Design the rear housing of a tissue processor's touchscreen, which leans back 11° and is pressed by gloved fingers with up to 30 N. From the middle of the glass's lower front edge (x sideways, y back, z up along the glass), the glass is 283 × 217 × 3 mm, with its picture ending at z 185; behind it the display measures 236 × 180 mm and reaches y 15, and its electronics reach y 36 between x 36 and 90, z 66 and 170, with a plug that leaves downward at x 46, y 31. The housing hangs on a flat bracket at y 44, from z 64 to 128, with screw holes at x ±28, z 74 and 112; the laboratory uses solvents, and 400 a year do not justify costly tools.

The display is wide but shallow, and only its electronics need depth. The housing is therefore a 19 mm deep tray with a smaller box, 224 × 128 mm, behind it that reaches the bracket. It is cast in polyurethane in a light tool and painted.

An 8 mm rim runs round the front, and the glass is glued to it. The back walls are 4 mm thick. They leave 3 mm behind the display and 4 mm behind its electronics.

Four 11 mm bosses take thread-forming screws in holes 16 mm deep. A press at the top of the picture tips the housing over the bracket's upper edge and loads the lower pair of screws with 30 × 57 / 54 = 32 N.

The plug leaves through a window 40 mm wide in the underside of the box. The window also runs through the tray's back wall, so the front core can form it and the tool needs no slide.

The part in CadQuery (millimetres):

```python
"""Screen housing."""

import cadquery as cq

SCREEN_W = 283
SCREEN_H = 217
SCREEN_BACK = 44
SCREEN_SCREWS = [(x, z) for x in (-28, 28) for z in (74, 112)]


def facing(y):
    """Coordinates x and z; extrudes toward the front."""
    return cq.Workplane("XZ", origin=(0, y, 0))


def pad(y, centre, w, h, radius, depth):
    return facing(y).center(*centre).rect(w, h).extrude(depth).edges("|Y").fillet(radius)


screen = (
    facing(22)
    .center(0, SCREEN_H / 2)
    .rect(SCREEN_W, SCREEN_H)
    .extrude(19)
    .edges("|Y and >Z")
    .fillet(10)
    .edges("|Y and <Z")
    .fillet(3)
    .faces(">Y")
    .edges()
    .fillet(2.5)
)

rear_box = pad(SCREEN_BACK, (0, 124), 224, 128, 6, 23).faces(">Y").edges().fillet(3)

# the top of the rear box slopes
slope = (
    cq.Workplane("YZ", origin=(-106, 0, 0))
    .polyline([(22, 186), (SCREEN_BACK - 3, 186), (SCREEN_BACK - 3, 188), (22, 195)])
    .close()
    .extrude(212)
)

housing = (
    screen.union(rear_box)
    .union(slope)
    .cut(pad(18, (0, SCREEN_H / 2), SCREEN_W - 16, SCREEN_H - 16, 4, 16))
    .cut(pad(SCREEN_BACK - 4, (0, 124), 216, 120, 3, 24))
)

pegs = facing(SCREEN_BACK - 1).pushPoints(SCREEN_SCREWS).circle(11 / 2).extrude(18)
holes = facing(SCREEN_BACK).pushPoints(SCREEN_SCREWS).circle(3.4 / 2).extrude(16)
housing = housing.union(pegs).cut(holes)

# the display's plug stands out of this window
window = cq.Workplane("XY").box(40, SCREEN_BACK - 14, 10, centered=False).translate((30, 10, 56))
housing = housing.cut(window)

result = housing
```
